If a child holds a toy robot's foot, its drive has to slip. This piece is fast on the crankshaft, and a loose gear beside it drives it or slips past it.

- Datum: the shoulder on the shaft where a 5 mm land meets a knurled seat, 4.2 mm across and 3.9 mm long. The piece is pressed on up to this shoulder.
- The gear's flat face lies at the shoulder too, inside a recess 20.4 mm across at its mouth and 20.2 mm at this face, and will be cut to match this piece.
- A spring pushes the gear against it with 10 N, rising by 7 N for each millimetre the gear is lifted.
- It must carry 0.09 N m without slipping and let go below 0.2 N m, the same in both directions, again and again.
- The gearbox wall stands 3.9 mm beyond the shoulder. Light grease.
- Yearly need: 50,000.

The slipping torque has to come from the shape, since the spring is given. I use twelve ridges with 45 degree flanks on both sides, so it behaves alike either way round. They lie between 6 and 9.4 mm radius, 7.7 mm on average. With friction of 0.15, 10 N × 7.7 mm × 1.35 gives 0.10 N m held. The ridges are 0.75 mm high, which raises the spring to 15 N, and it lets go at 0.16 N m.

Crests 0.4 mm wide spare the edges as the gear rides over. Acetal stands the repeated sliding, and injection moulding forms the ridges directly.

The disc is 19.4 mm across, about 0.4 mm clear of the recess all round, and 1.6 mm thick. Behind it a 7.6 mm hub extends the bore to 3.7 mm, nearly the whole knurl, and ends 0.2 mm from the wall. The bore is 4.10 mm, so the knurl bites by 0.10 mm across, or 0.05 mm a side. Bore and knurl can each be 0.03 mm off, which leaves a bite of 0.04 mm at worst. A 4.16 mm bore would bite by only 0.04 mm to begin with and could lose all of it, and a piece without grip turns on the shaft before the ridges let go.

The part in build123d (millimetres):

```python
"""Clutch dog. The shaft runs along x, with its shoulder at x = 4.1."""

import math
from build123d import *

X, Y, Z = "XYZ"
WALL = 1.5
DRAFT = 0.6  # degrees, on the hub
SHAFT_GRIP = 0.1  # across; 0.04 is left when bore and knurl are each 0.03 off
BOX_X = (-7.5, 9.5)
GEAR_PLAY = 0.2
KNURL_D = 4.2
CLUTCH_X = 4.1
CLUTCH_HUB_D = 7.6
DOG_T = 1.6
RIDGES, RIDGE_R, RIDGE_H, RIDGE_CREST = 12, (6, 9.4), 0.75, 0.4


def tan(degrees):
    return math.tan(math.radians(degrees))


def polygon(corners, inset=0):
    """Corners are (u, v) or (u, v, radius); inset moves the whole outline inward."""
    area = sum(a[0] * b[1] - a[1] * b[0] for a, b in zip(corners, [*corners[1:], corners[0]]))
    corners = list(corners if area > 0 else corners[::-1])
    points = []
    for a, b, c in zip([corners[-1], *corners], corners, [*corners[1:], corners[0]]):
        n, m = (Vector(p[1] - q[1], q[0] - p[0]).normalized() for p, q in ((a, b), (b, c)))
        points.append(Vector(b[:2]) + (n + m) * (inset / (1 + n.dot(m))))
    with BuildSketch() as sketch:
        Polygon(*points, align=None)
        for corner, point in zip(corners, points):
            if len(corner) > 2 and corner[2] > 1.9 * inset:
                fillet(sketch.vertices().sort_by_distance(point)[0], corner[2] - inset)
    return sketch.face()


def plane(axis, at):
    """Sketch plane square to an axis: (y, z) on X, (x, z) on Y, (x, y) on Z."""
    return {X: Plane.YZ.offset(at), Y: Plane.XZ.offset(-at), Z: Plane.XY.offset(at)}[axis]


def along(axis, length):
    return Vector([length * (axis == a) for a in (X, Y, Z)])


def prism(sketch, axis, start, end, taper=0):
    """The sketch extruded from start to end, narrowing by the taper."""
    way = along(axis, end - start)
    solid = Solid.extrude(plane(axis, start) * sketch, way)
    walls = [f for f in solid.faces() if abs(f.normal_at().dot(way.normalized())) < 0.5]
    return solid.draft(walls, Plane(along(axis, start), z_dir=way), taper) if taper else solid


def post(at, d, axis, start, end, taper=0):
    """A round boss or core pin of diameter d at its start."""
    seat, length = Plane(plane(axis, start).from_local_coords(at), z_dir=along(axis, end - start)), abs(end - start)
    return Solid.make_cone(d / 2, d / 2 - length * tan(taper), length, seat) if taper else Solid.make_cylinder(d / 2, length, seat)


def drilled(at, d, axis, start, end, taper=0, lead=0.3):
    """A hole with a lead-in at its start."""
    way = math.copysign(1, end - start)
    return post(at, d, axis, start, end, taper).fuse(post(at, d + 2 * lead, axis, start, start + way * (lead + 0.1), 45))


def cut(*tools):
    add(list(tools), mode=Mode.SUBTRACT)


def clutch_ridges(grow=0):
    """On the face of the dog, pointing to -x."""
    crest = RIDGE_CREST / 2 + grow
    section = polygon([(CLUTCH_X + 0.2, -crest - RIDGE_H - 0.2), (CLUTCH_X + 0.2, crest + RIDGE_H + 0.2), (CLUTCH_X - RIDGE_H - grow, crest - grow), (CLUTCH_X - RIDGE_H - grow, grow - crest)])
    ridge = prism(section, Y, RIDGE_R[0] - 5 * grow, RIDGE_R[1] + 5 * grow)
    return [Rot(360 * k / RIDGES, 0, 0) * ridge for k in range(RIDGES)]


end = BOX_X[1] - WALL - GEAR_PLAY
with BuildPart() as dog:
    add([post((0, 0), 2 * RIDGE_R[1] + 0.6, X, CLUTCH_X, CLUTCH_X + DOG_T), post((0, 0), CLUTCH_HUB_D, X, CLUTCH_X, end, DRAFT)])
    add(clutch_ridges())
    cut(drilled((0, 0), KNURL_D - SHAFT_GRIP, X, CLUTCH_X, end, lead=0.15))

result = dog.part
```
